This cover closes the Wi-Fi board on the underside of a toy quadcopter and keeps the tilting camera's axles in place. 200,000 a year.

Datum: flat belly face, centreline, rear edge of the seat; y forward, z outward.

- Board: 0.8 mm thick on the face, x ±13, y 3.6 to 41.8, on pegs at (±8.9, 14.8). It gives off about 1.9 W.
- Fixed camera: lens 6 mm across at y 28.6, ending at z 4.7; its view stays free.
- Tilting camera: axis at y 61.8, z −6; 3.5 mm axles out to x ±14.4; pod 23.8 mm wide, with a 0.8 mm rubber ring to squeeze on each side. Its 6 mm wide flex cable crosses the front edge of the belly face on the centreline, about 1 mm above the face.
- Shell under the camera: the belly face ends at y 44.2, and the front wall falls from there to the nose floor, leaning 3° forward. Two saddles carry the axles from below, x ±12.5 to ±14.1, up to z −7.2, 3.84 mm wide at the floor and 3.55 mm at the top.
- Shell openings: x ±5, y 0 to 2.4, with a 0.7 mm ledge behind, its upper edge bevelled 0.6 mm deep at 20° from upright, and the battery at z −1.8; and 1.6 × 4.4 mm at (±19.95, 58) in a 1.1 mm floor whose top is at z −21.3.
- Pull on the camera: 10 N a side.
- Landing plane: z 9.
- Comes off by hand from outside.

One ABS moulding does both jobs: a raised lid over the board, and two hollow cheeks that straddle the camera. The cheeks' slots drop over the axles, and their inner faces leave about 0.6 mm for the 0.8 mm rings, which gives the tilt its friction.

Each cheek ends in a 4 × 1 mm hook, which catches 0.4 mm under the nose floor. At 10 N, acting 0.8 mm off the hook's middle, it sees 8 / 0.67 + 10 / 4 = 14.5 MPa. At the rear, a 9.6 mm tab between two slits carries a 0.4 mm barb with a 20° lead-in. Pressing the tab and pinching the cheeks frees the panel.

The roof is 1.4 mm thick, so that the 0.45 mm grooves leave 0.95 mm. Sixteen slots of 4.4 × 1 mm let the heat out. Two posts hold the board down on its pegs. The lens ring tops out at z 5, 4 mm clear of the floor.

The part in CadQuery (millimetres):

```python
"""Belly panel. The brief's datum lies at y = -0.8, z = 37.5 here."""

import math
import cadquery as cq

WALL, DRAFT, PIN_DRAFT = 1.0, 1.0, 0.6
GROOVED_WALL, GROOVE_DEPTH, VENT = 1.4, 0.45, 1.0
FRONT_SEAM = 15.1
NOSE_Z = 16.2
BELLY_Z = 37.5
PANEL_Z = 42
KEEL_FRONT, KEEL_FRONT_DRAFT = 43.4, 3
PANEL_REAR, PANEL_BLEND = -0.8, 0.8
CHEEK_X, CHEEK_CLIP_Y, CHEEK_CLIP_W, CHEEK_BARB = 20.65, 57.2, 4, 0.5  # a clip at each cheek's foot
PANEL_FOOT = [(16.1, PANEL_REAR, 0.5), (16.3, 44.4, 6), (20.4, 51.4, 4), (20.4, 64.4, 4.5), (12.6, 64.4, 0.4), (12.6, 51, 1), (9, 43.8, 1)]
PANEL_TOP = [(14.6, 0.3, 1), (15, 44.6, 6), (19.3, 51.6, 4), (19.3, 63.6, 4), (12.9, 63.6, 1), (12.9, 50.9, 1), (9.2, 43.5, 1)]
GROOVE_PITCH, GROOVE_W, GROOVE_Y, GROOVE_GAP = 2.6, 1.6, (4, 37.5), (23.2, 32.3)
INNER_VENTS, OUTER_VENT_X, OUTER_VENT_Y, OUTER_VENT_PITCH, PANEL_VENT_L = (6.4, 14.4, 22.5, 31.9), 11.1, 16.4, 7.3, 4.4
EYE_Y, EYE_D, EYE_RING, EYE_RING_H = 27.8, 6.2, 8.8, 0.5
CATCH_W = 9.6
CATCH_BARB, CATCH_LEDGE, CATCH_LAND, CATCH_RAMP = 0.4, 0.7, 0.1, 20  # barb and ledge share the lead-in
CATCH_SLIT = 0.8
TILT_Y = 61
TILT_Z = 31.5
AXLE_D = 3.65
FLEX_W = 6
BOARD_T = 0.8
DECK_Z = 24.5
WIFI_PEGS = [(-8.9, 14), (8.9, 14)]
BATTERY_H = 11
BAY_PLAY = 0.1


def tan(degrees):
    return math.tan(math.radians(degrees))


def pair(x, y):
    return [(x, y), (-x, y)]


def both(half):
    """A half outline and its mirror image in x."""
    return [*half, *((-x, y, r) for x, y, r in reversed(half))]


def outline(corners, z=0, inset=0):
    """A wire through counterclockwise corners (x, y, radius) at height z, drawn in by inset."""
    points = [cq.Vector(x, y, z) for x, y, _ in corners]
    bends = []
    for k, here in enumerate(points):
        a = (here - points[k - 1]).normalized()
        b = (points[(k + 1) % len(points)] - here).normalized()
        turn = math.atan2(a.cross(b).z, a.dot(b))
        here = here + cq.Vector(-a.y - b.y, a.x + b.x, 0) * (inset / (1 + a.dot(b)))
        r = max(corners[k][2] - inset * math.copysign(1, turn), 0.15)
        reach = r * math.tan(abs(turn) / 2)
        middle = here + (b - a).normalized() * (r / math.cos(turn / 2) - r)
        bends.append((here - a * reach, middle, here + b * reach))
    edges = []
    for bend, following in zip(bends, bends[1:] + bends[:1]):
        edges.append(cq.Edge.makeThreePointArc(*bend))
        edges.append(cq.Edge.makeLine(bend[-1], following[0]))
    return cq.Wire.assembleEdges(edges)


def slots(spots, length, width, z0, z1, turn=90):
    """Vents and grooves with round ends."""
    return cq.Workplane("XY", origin=(0, 0, z0)).pushPoints(spots).slot2D(length, width, turn).extrude(z1 - z0)


def side_cut(profile, x0=-60, x1=60):
    """A profile (y, z) carried across the body."""
    return cq.Workplane("YZ", origin=(x0, 0, 0)).polyline(profile).close().extrude(x1 - x0)


BAY_ROOF = DECK_Z + BATTERY_H + 2 * BAY_PLAY


def panel_body(inset=0):
    """The belly panel's outer body with its two cheeks, or the room inside it."""
    sections = [
        outline(both(PANEL_FOOT), NOSE_Z - 2 * inset, inset - 0.25),
        outline(both(PANEL_FOOT), BELLY_Z, inset),
        outline(both(PANEL_TOP), PANEL_Z - inset * GROOVED_WALL, inset * 0.65),
    ]
    body = cq.Workplane(obj=cq.Solid.makeLoft(sections, True))
    if not inset:
        body = body.faces(">Z").edges().fillet(PANEL_BLEND)
    return body


CLIP_Z, CATCH_Z = FRONT_SEAM - 0.15, BELLY_Z - CATCH_LEDGE - 0.05


def panel_seat(body):
    """The room that the shell takes from the panel, the slots for the camera's axles and the notch for its flex cable."""
    lean = (BELLY_Z - NOSE_Z + 1) * tan(KEEL_FRONT_DRAFT)
    spread = (TILT_Z - NOSE_Z + 1) * tan(DRAFT)
    return (
        body
        .cut(side_cut([(-20, BELLY_Z), (KEEL_FRONT + 0.6, BELLY_Z), (KEEL_FRONT + 0.6 + lean, NOSE_Z - 1), (-20, NOSE_Z - 1)]))
        .cut(side_cut([(TILT_Y - AXLE_D / 2 - spread, NOSE_Z - 1), (TILT_Y + AXLE_D / 2 + spread, NOSE_Z - 1),
                       (TILT_Y + AXLE_D / 2, TILT_Z), (TILT_Y - AXLE_D / 2, TILT_Z)], -15, 15))
        .cut(cq.Workplane("YZ", origin=(-15, TILT_Y, TILT_Z)).circle(AXLE_D / 2).extrude(30))
        .cut(cq.Workplane("XY", origin=(0, KEEL_FRONT, BELLY_Z - 0.5)).rect(FLEX_W + 1, 4).extrude(2.1))
    )


def make_belly_panel():
    """The raised, grooved cover of the Wi-Fi board, with the downward lens's ring, the camera's cheeks and a catch: press the catch and pinch the cheeks, and it pulls off."""
    under = PANEL_Z - GROOVED_WALL
    grooves = [GROOVE_PITCH * (k - 2.5) for k in range(6)]
    panel = panel_seat(panel_body().cut(panel_body(WALL)))
    for x in grooves:
        gap = GROOVE_GAP if abs(x) < 2 * GROOVE_PITCH else (EYE_Y - 1.4, EYE_Y + 1.4)
        for y0, y1 in ((GROOVE_Y[0], gap[0]), (gap[1], GROOVE_Y[1])):
            panel = panel.cut(
                cq.Workplane("XY", origin=(x, (y0 + y1) / 2, PANEL_Z - GROOVE_DEPTH))
                .rect(GROOVE_W, y1 - y0)
                .extrude(GROOVE_DEPTH + 0.1)
                .edges("|Z")
                .fillet(0.4)
            )
    inner = [spot for y in INNER_VENTS for spot in pair(grooves[-1], y)]
    outer = [spot for k in range(4) for spot in pair(OUTER_VENT_X, OUTER_VENT_Y + OUTER_VENT_PITCH * (k - 1.5))]
    panel = panel.cut(slots(inner, PANEL_VENT_L, VENT, under - 0.1, PANEL_Z + 1))
    panel = panel.cut(slots(outer, PANEL_VENT_L, VENT, under - 0.1, PANEL_Z + 1))

    ring = (
        cq.Workplane("XY", origin=(0, EYE_Y, PANEL_Z - 0.5))
        .circle(EYE_RING / 2)
        .extrude(0.5 + EYE_RING_H)
        .faces(">Z")
        .edges()
        .fillet(0.4)
    )
    bore = cq.Workplane("XY", origin=(0, EYE_Y, under - 1)).circle(EYE_D / 2).extrude(PANEL_Z + 3 - under)
    # A chamfer at the mouth of the bore
    lead_in = cq.Solid.makeCone(EYE_D / 2 + 0.5 * tan(35), EYE_D / 2, 0.5, cq.Vector(0, EYE_Y, under))
    panel = panel.union(ring).cut(bore).cut(cq.Workplane(obj=lead_in))

    # The cheeks' clips hook square under the nose's floor
    clip = (
        cq.Workplane("XZ", origin=(0, CHEEK_CLIP_Y + CHEEK_CLIP_W / 2, 0))
        .polyline([(CHEEK_X - WALL, NOSE_Z + 0.1), (CHEEK_X, NOSE_Z + 0.1), (CHEEK_X, CLIP_Z), (CHEEK_X + CHEEK_BARB, CLIP_Z), (CHEEK_X + CHEEK_BARB, CLIP_Z - 0.2),
                   (CHEEK_X - 0.2, CLIP_Z - 1.4), (CHEEK_X - WALL + 0.05, CLIP_Z - 1.4)])
        .close()
        .extrude(CHEEK_CLIP_W)
    )
    panel = panel.union(clip).union(clip.mirror("YZ"))

    peg_end = BELLY_Z + BOARD_T
    peg_h = under + 0.2 - peg_end
    for x, y in WIFI_PEGS:
        peg = cq.Solid.makeCone(2.6 / 2, 2.6 / 2 + peg_h * tan(PIN_DRAFT), peg_h, cq.Vector(x, y, peg_end))
        panel = panel.union(cq.Workplane(obj=peg))

    # The catch: a tab of the rear wall between two slits, with a barb and a nail notch
    back, barb, land, tip = PANEL_REAR, PANEL_REAR - CATCH_BARB, CATCH_Z - CATCH_LAND, BAY_ROOF + 0.2
    catch = side_cut([(back, BELLY_Z + 0.1), (back, CATCH_Z), (barb, CATCH_Z), (barb, land), (barb + (land - tip) * tan(CATCH_RAMP), tip),
                      (back + 0.95, tip), (back + 0.95, BELLY_Z + 0.1)], -CATCH_W / 2, CATCH_W / 2)
    slits = (
        cq.Workplane("XY", origin=(0, 0, BELLY_Z - 1))
        .pushPoints(pair((CATCH_W + CATCH_SLIT) / 2, PANEL_REAR))
        .rect(CATCH_SLIT, 4)
        .extrude(PANEL_Z + 2 - BELLY_Z)
    )
    notch = (
        cq.Workplane("XY", origin=(0, 0, PANEL_Z - GROOVE_DEPTH))
        .polyline([(4, PANEL_REAR), (3, PANEL_REAR + 1.9), (-3, PANEL_REAR + 1.9), (-4, PANEL_REAR)])
        .close()
        .extrude(GROOVE_DEPTH + 0.1)
    )
    return panel.union(catch).cut(slits).cut(notch)


result = make_belly_panel()
```
